We need the driven gear of a robot's waist, 150 a year. The motor's pinion has 21 teeth of module 2 at 20°, each thinned by 0.1, and runs 91 mm from the wheel's axis.

The wheel sits under the flange of a hollow reducer shaft. Take that flange's lower face as zero. Below it the shaft has a spigot of 69.97, 20 long. The flange is 100 across, with six M6 threads, 12 deep, on an 85 circle. The pinion's teeth reach from 2 above zero to 20 below. The gear case's floor lies 29 below, and its wall is a bore of 197 round the axis.

The motor peaks at 28.6 N m and runs at up to 2,450 rpm, both ways, in grease. The reducer then steps down 36.75:1 to an arm that reaches 1.87 m, so play matters.

The centre distance settles the teeth: 2 x 91 / 2 - 21 = 70. That makes the wheel 144 across the tips, well inside the 197 bore.

At the motor's peak the teeth carry 28.6 / 0.021 = 1,360 N, reversing with every swing. I use 42CrMo4, hobbed and then induction-hardened on the teeth. The face is 20 wide, the full length of the spigot, and the pinion covers all of it.

The 70 bore is ground, because it alone centres the teeth. Six 6.6 holes take M6 screws from below. Their heads end 26 under the flange, 3 clear of the floor.

I thin these teeth by 0.1 too. The 0.2 of play at a 70 radius, divided by 36.75, moves the arm's end by 0.15 mm.

The part in CadQuery (millimetres):

```python
"""Waist wheel. z = 0 is its lower face; the shaft's flange, the brief's zero, bears on the upper face at z = 20."""

import math
import cadquery as cq

CLEAR = {3: 3.4, 4: 4.5, 5: 5.5, 6: 6.6, 8: 9, 10: 11, 12: 13.5, 16: 17.5}
LEAD_IN = 0.8


def polar(r, angle):
    return r * math.cos(math.radians(angle)), r * math.sin(math.radians(angle))


def ring(pcd, count, start=0):
    return [polar(pcd / 2, start + 360 * k / count) for k in range(count)]


MODULE = 2
WHEEL_Z = 70
GEAR_W = 20
BACKLASH = 0.1
WHEEL_BORE = 70
WHEEL_SCREWS = ring(85, 6)


def gear_outline(teeth):
    """Involute teeth of 20 degrees, the first on +x."""
    pitch = MODULE * teeth / 2
    base, root, tip = pitch * math.cos(math.radians(20)), pitch - 1.25 * MODULE, pitch + MODULE
    involute = lambda r: math.degrees(math.tan(math.acos(base / r)) - math.acos(base / r)) if r > base else 0
    half = lambda r: math.degrees((math.pi * MODULE / 2 - BACKLASH) / (2 * pitch)) + involute(pitch) - involute(r)
    radii = [root + (tip - root) * k / 5 for k in range(6)]
    outline = cq.Workplane("XY").moveTo(*polar(root, -half(root)))
    for k in range(teeth):
        a, step = 360 * k / teeth, 360 / teeth
        outline = (
            outline.spline([polar(r, a - half(r)) for r in radii[1:]], includeCurrent=True)
            .threePointArc(polar(tip, a), polar(tip, a + half(tip)))
            .spline([polar(r, a + half(r)) for r in radii[-2::-1]], includeCurrent=True)
            .threePointArc(polar(root, a + step / 2), polar(root, a + step - half(root)))
        )
    return outline.close()


wheel = (
    cq.Workplane("XY")
    .circle(MODULE * (WHEEL_Z + 2) / 2)
    .circle(WHEEL_BORE / 2)
    .extrude(GEAR_W)
    .faces("|Z")
    .edges()
    .chamfer(LEAD_IN)
    .intersect(gear_outline(WHEEL_Z).extrude(GEAR_W))
    .faces(">Z")
    .workplane(origin=(0, 0, GEAR_W))
    .pushPoints(WHEEL_SCREWS)
    .hole(CLEAR[6])
)

result = wheel
```
